At the connection end of a motor's stator, each tooth needs an insulator that also holds its coil's two terminals and carries a circuit board. Tooth along +x from the axis; iron's end at z = 0.
- Tooth 8.5 wide, free from radius 40 to 54, twelve round; slot corners at radius 55.2; slots 80 long, lined with 0.2 mm film, which stands 3 out of the iron at the slots' backs, from 8.5 off the tooth's centreline outward. A matching part enters from the far end.
- Coil: 42 turns, 1.12 over the enamel, nine rows; its end stands 8.5 high. Needle gap between neighbours: 3.
- Terminals: 3.8 x 1, sunk 5.5, at x = 53.9, 4 either side of centre. They cut into wire laid across them.
- Board: 1.6 thick, clear of the coils, with a 2.1 hole at radius 53.9 on the centreline.
- Everything within 14 of the iron and radius 57.
- 220 V, flame-retardant, 125 °C; 240,000 a year.

Holding terminals, wire and board in one moulding saves a separate carrier. Glass-filled, flame-retardant PBT insulates, grips the terminals and can be melted to make a fastening.

A post 15 mm wide and 3.3 mm thick rises behind the coil to 9.5 mm, which keeps the board 1 mm above the windings. Its two pockets are 0.02 mm larger than the terminals at the mouth and taper inward, so they grip further down. Slots 1.2 mm wide cross the pockets. On the coil's side they run down to the bridge, so the wire's start can reach the first layer. But there the floor lies 3 mm lower than on the outside, so by itself it wouldn't hold the wire up, and a terminal could push it down instead of cutting into it. In each pocket, therefore, an anvil 0.8 mm wide at its foot carries the outer floor, 5.5 mm above the iron, on between the terminal's legs, which stand 0.96 mm apart. The anvil begins 1.25 mm behind the cheek's inner face, which leaves the 1.12 mm wire its way down to the first layer.

A 1.8 mm peg passes through the board and is hot-staked to a 3.5 mm head. Below, skirts 1.5 mm thick at the root reach 32 mm into the slots over the film. The cheeks leave 10.5 mm for nine rows of wire. Neighbouring teeth stand at 30° to each other, so half the needle's gap, taken straight along each inner cheek, would leave only 2.9 mm between them, 0.1 mm too little. The inner cheeks and the skirts' inner edges therefore end 0.05 mm sooner, 9.23 mm from the centreline, which leaves 3 mm. The needle passes the matching part too, so its designer is asked for the same 9.23 mm.

The model, in build123d:

```python
"""Rear bobbin."""

from math import hypot, radians, sqrt, tan
from build123d import *

DRAFT = 1
TEETH = 12
TOOTH_W = 8.5
SHOE_R = 40
YOKE_R = 54
SLOT_BACK_R = 55.2
LINER_T = 0.2
LINER_R = 0.3
BOBBIN_WALL, BOBBIN_PLAY, BOBBIN_DRAFT, SKIRT_L, SKIRT_R, NEEDLE_GAP = 1.5, LINER_T + 0.05, 0.5, 32, 0.6, 3  # the skirts lap over the liners
BRIDGE_H, BRIDGE_R, CHEEK_R, INNER_CHEEK_H, OUTER_CHEEK_H, OUTER_CHEEK_W = 2.5, 2, 0.4, 7, 9, 20
POST_R, POST_T, POST_W, POST_H = 53.9, 3.3, 15, 9.5  # the rear bobbin's terminal post, on which the connection board lies
PEG_D = 1.8
PEG_HEAD_D = 3.5
PEG_HEAD_H = 0.7
PEG_POINT = 0.5
TERMINAL_W = 3.8
TERMINAL_T = 1
TERMINAL_H = 5.5
TERMINAL_PLAY = 0.02  # at the pocket's mouth; its draft grips the terminal further down
TAIL_D = 1.04
TAIL_Y = 4
TAIL_H = 6
TAIL_SLOT = 1.2
ANVIL_W, ANVIL_IN = 0.8, 53.5  # between the terminal's legs; its coil side leaves the wire room to go down
COIL_R = (SHOE_R + YOKE_R) / 2
BOARD_T = 1.6


def lean(depth, angle=DRAFT):
    return depth * tan(radians(angle))


def outline(points, plane=Plane.XY):
    """A closed sketch through corners (x, y), or (x, y, radius) where a corner is rounded."""
    clockwise = sum(a[0] * b[1] - a[1] * b[0] for a, b in zip(points, [*points[1:], points[0]])) < 0
    with BuildSketch() as sketch:
        with BuildLine():
            Polyline(*[p[:2] for p in (points[::-1] if clockwise else points)], close=True)
        make_face()
        for radius in sorted({p[2] for p in points if len(p) > 2}):
            spots = [p for p in points if p[2:] == (radius,)]
            fillet([v for v in sketch.vertices() if any(hypot(v.X - p[0], v.Y - p[1]) < 1e-4 for p in spots)], radius)
    return plane * sketch.face()


BOBBIN_IN, BOBBIN_OUT, BOBBIN_SIDE = SHOE_R + BOBBIN_PLAY, YOKE_R - BOBBIN_PLAY, TOOTH_W / 2 + BOBBIN_PLAY


def cheek_reach(r):
    """As far toward the next bobbin as leaves the winding needle its way."""
    slope = lean(1, 180 / TEETH)  # of the slot's middle, to which the gap is measured square
    return min(r * slope - NEEDLE_GAP / 2 * hypot(1, slope), sqrt(SLOT_BACK_R ** 2 - YOKE_R ** 2))


def skirt_corners(side, thin):
    """The channel that carries a coil's side in half a slot; thin comes off each of its faces."""
    a, b, t, w = BOBBIN_IN + thin, BOBBIN_OUT - thin, BOBBIN_SIDE + thin, BOBBIN_WALL - 2 * thin
    inner, outer = cheek_reach(BOBBIN_IN) - thin, cheek_reach(BOBBIN_OUT - BOBBIN_WALL) - thin
    points = ((a, inner), (a, t), (b, t, LINER_R), (b, outer), (b - w, outer), (b - w, t + w, SKIRT_R), (a + w, t + w, SKIRT_R), (a + w, inner))
    return [(x, side * y, *radius) for x, y, *radius in points]


def make_front_bobbin():
    """Half a bobbin, on the tooth along +x: it is pushed on from the stack's end, z = 0."""
    with BuildPart() as bobbin:
        with BuildSketch():
            with Locations((COIL_R, 0)):
                Rectangle(BOBBIN_OUT - BOBBIN_IN - BOBBIN_WALL, 2 * (BOBBIN_SIDE + BOBBIN_WALL))
        extrude(amount=BRIDGE_H)
        fillet(bobbin.edges().filter_by(Axis.X).group_by(Axis.Z)[-1], BRIDGE_R)
        for r, width, height in ((BOBBIN_IN, 2 * cheek_reach(BOBBIN_IN), INNER_CHEEK_H), (BOBBIN_OUT - BOBBIN_WALL, OUTER_CHEEK_W, OUTER_CHEEK_H)):
            with BuildSketch():
                with Locations((r + BOBBIN_WALL / 2, 0)):
                    Rectangle(BOBBIN_WALL, width)
            extrude(amount=height, taper=DRAFT)
        fillet(bobbin.edges().filter_by(lambda e: 0 < e.center().Z < BRIDGE_H + 0.01 and abs(e.center().X - COIL_R) > 1), CHEEK_R)
        for side in (1, -1):
            loft([outline(skirt_corners(side, 0)), outline(skirt_corners(side, lean(SKIRT_L, BOBBIN_DRAFT)), Plane.XY.offset(-SKIRT_L))], ruled=True)
    return bobbin.part


def rear_bobbin_moulding():
    """The same with a post for two terminals and the connection board, and its peg before it is melted over."""
    peg_l = BOARD_T + PEG_HEAD_H * (PEG_HEAD_D / PEG_D) ** 2 + PEG_POINT / 2
    with BuildPart() as bobbin:
        add(make_front_bobbin())
        with BuildSketch():
            with Locations((POST_R, 0)):
                Rectangle(POST_T, POST_W)
        extrude(amount=POST_H, taper=DRAFT)
        with BuildSketch(Plane.XY.offset(POST_H)):
            with Locations((POST_R, TAIL_Y), (POST_R, -TAIL_Y)):
                Rectangle(TERMINAL_T + TERMINAL_PLAY, TERMINAL_W + TERMINAL_PLAY)
        extrude(amount=-TERMINAL_H, taper=BOBBIN_DRAFT, mode=Mode.SUBTRACT)
        # An anvil across each pocket holds the wire up as the terminal cuts into it; the slots trim it to the outer floor
        with BuildSketch(Plane.XY.offset(POST_H - TERMINAL_H)):
            with Locations((POST_R, TAIL_Y), (POST_R, -TAIL_Y)):
                Rectangle(POST_T / 2, ANVIL_W)
        extrude(amount=TAIL_H + TERMINAL_H - POST_H, taper=BOBBIN_DRAFT)
        # The winder lays the wire's ends in slots across the pockets; on the coil's side these run down to the first layer
        for x_from, x_to, floor in ((ANVIL_IN, POST_R + POST_T, TAIL_H - TAIL_D / 2), (POST_R - POST_T, ANVIL_IN, BRIDGE_H)):
            with BuildSketch(Plane.XY.offset(floor)):
                with Locations(*[((x_from + x_to) / 2, side * TAIL_Y) for side in (1, -1)]):
                    Rectangle(x_to - x_from, TAIL_SLOT)
            extrude(amount=POST_H - floor, taper=-DRAFT, mode=Mode.SUBTRACT)
        with Locations((POST_R, 0, POST_H)):
            Cylinder(PEG_D / 2, peg_l, align=(Align.CENTER, Align.CENTER, Align.MIN))
        chamfer(bobbin.edges().sort_by(Axis.Z)[-1], PEG_POINT)
    return bobbin.part


with BuildPart() as bobbin:
    add(rear_bobbin_moulding())
    split(bisect_by=Plane.XY.offset(POST_H + BOARD_T), keep=Keep.BOTTOM)
    with Locations((POST_R, 0, POST_H + BOARD_T)):
        Cylinder(PEG_HEAD_D / 2, PEG_HEAD_H, align=(Align.CENTER, Align.CENTER, Align.MIN))

result = bobbin.part
```
